- Two of these hold a heater's U-shaped iron core to its tray, one in front and one behind.
- Datum: the tray floor's top, under the core's centre.
- The core's bottom limb is 245 mm long and 50 mm thick, from 10 to 55 mm up. A 0.5 mm insulating sheet covers each face. Bobbins stand on the limb and overhang its faces by 2.5 mm.
- M8 bolts in 10 mm sleeves cross the limb 100 mm to each side, 32.5 mm up.
- Pads under the core begin 82 mm to each side. The tray's rear flange stands 42.5 mm behind centre.
- The 2.5 mm tray has M6 screw holes 62 mm to each side and 11 mm before and behind centre, and locating slots 94 mm to each side, in line with the clamps. The front slots are 12.5 × 3.5 mm. The rear ones are 13.8 × 4.8 mm, since the core's thickness varies.
- Castor nuts, 11 mm across and 4 mm high, stand on the tray 120 mm to each side, 6.5 and 34.5 mm behind centre.
- Laid on its back, the heater's 15 kg core and coils, centred 120 mm up, pull one clamp with 147 × 120/52 = 340 N.
- 1,000 a year.

The core has to be located exactly and held from below, with only 14 mm free behind the rear clamp. A 24 mm foot turned outward would not fit there, so it folds inward under the core.

The clamp is 3 mm S235, laser cut, folded once and zinc plated. It is as long as the core, so its 10.5 mm holes meet the bolts in the corners. It ends 52 mm up, 3 mm below the overhanging bobbins.

With full lower corners, the rear clamp's ends would clear the castor nuts behind them by only 34.5 − 5.5 − 28.5 = 0.5 mm, though its slots let it back by 0.9 mm for a thick core. Both lower corners are therefore cut away, 10 mm wide and 5 mm high, so the ends pass 1 mm above the nuts.

The foot is 160 mm wide and fits between the pads. Its two 8.7 mm holes take M6 clinch nuts, so the screws go in from under the tray. Across these holes, 340 N × 16 mm / 214 mm³ = 25 MPa. Slots 3 mm wide at the foot's ends keep the fold from tearing the plate.

Two tongues, 12 mm wide with chamfered tips, drop into the tray's slots and place the core before any screw is in. They are 2.4 mm long, so they don't stick out below.

The part in OpenSCAD (millimetres):

```openscad
// Core clamp, as it stands in front of the core.
// y counts from its inner face, 25.5 mm before the core's centre; z from the tray floor's top.

$fn = 96;

RELIEF = 3;  // round-ended slots beside a flange
CLINCH_SHANK = 8.7;
POLE_X = 100;
POLE_W = 45;
CORE_L = 2 * POLE_X + POLE_W;
CORE_LIFT = 10;  // above the tray, clear of the nuts
CORE_BOLT_X = [-POLE_X, POLE_X];  // in the corners, where the iron is widest
CORE_HOLE = 10.5;
CLAMP_T = 3;
CLAMP_R = 3;
CLAMP_H = 52;
CLAMP_FOOT_W = 160;
CLAMP_FOOT_L = 24;
CLAMP_HOLE_X = 62;
CLAMP_HOLE_Y = 14.5;
PILOT_W = 12;  // tongues under each clamp
PILOT_H = 2.4;
PILOT_X = 94;
PILOT_CHAMFER = 1;
CORNER_R = 3;
CORNER_CUT = [10, 5];  // width and height off the lower corners, clear of the castor nuts
SIDES = [-1, 1];
eps = 0.01;

// Points around the bend, from the upright to the foot.
function bend(r) = [
    for (i = [0:24])
        let (a = 180 + i * 90 / 24)
        [CLAMP_R + r * cos(a), CLAMP_T + CLAMP_R + r * sin(a)]
];

function reversed(points) = [for (i = [len(points) - 1:-1:0]) points[i]];

// Section of bent sheet.
module folded() {
    polygon(concat(
        [[-CLAMP_T, CORE_LIFT]],
        bend(CLAMP_R + CLAMP_T),
        [[CLAMP_FOOT_L, 0], [CLAMP_FOOT_L, CLAMP_T]],
        reversed(bend(CLAMP_R)),
        [[0, CORE_LIFT]]
    ));
}

module tongue() {
    polygon([
        [-PILOT_W / 2, PILOT_H],
        [-PILOT_W / 2, -PILOT_H + PILOT_CHAMFER],
        [-PILOT_W / 2 + PILOT_CHAMFER, -PILOT_H],
        [PILOT_W / 2 - PILOT_CHAMFER, -PILOT_H],
        [PILOT_W / 2, -PILOT_H + PILOT_CHAMFER],
        [PILOT_W / 2, PILOT_H]
    ]);
}

module outline() {
    difference() {
        union() {
            translate([0, CLAMP_H / 2])
                offset(r = CORNER_R)
                    square([CORE_L - 2 * CORNER_R, CLAMP_H - 2 * CORNER_R], center = true);
            for (s = SIDES)
                translate([s * PILOT_X, 0])
                    tongue();
        }
        translate([-CLAMP_FOOT_W / 2, -eps])
            square([CLAMP_FOOT_W, CLAMP_R + CLAMP_T + eps]);
        // reliefs beside the foot
        for (s = SIDES)
            translate([s * (CLAMP_FOOT_W + RELIEF) / 2, 0])
                hull()
                    for (e = SIDES)
                        translate([0, e * (CLAMP_R + CLAMP_T + RELIEF / 2)])
                            circle(d = RELIEF);
        for (x = CORE_BOLT_X)
            translate([x, CORE_LIFT + POLE_W / 2])
                circle(d = CORE_HOLE);
        // lower corners, clear of the castor nuts
        for (s = SIDES)
            translate([s * CORE_L / 2, 0])
                square(2 * CORNER_CUT, center = true);
    }
}

module clamp() {
    difference() {
        union() {
            rotate([90, 0, 0])
                linear_extrude(CLAMP_T)
                    outline();
            rotate([90, 0, 90])
                linear_extrude(CLAMP_FOOT_W, center = true)
                    folded();
        }
        for (s = SIDES)
            translate([s * CLAMP_HOLE_X, CLAMP_HOLE_Y, -eps])
                cylinder(d = CLINCH_SHANK, h = CLAMP_T + 2 * eps);
    }
}

clamp();
```
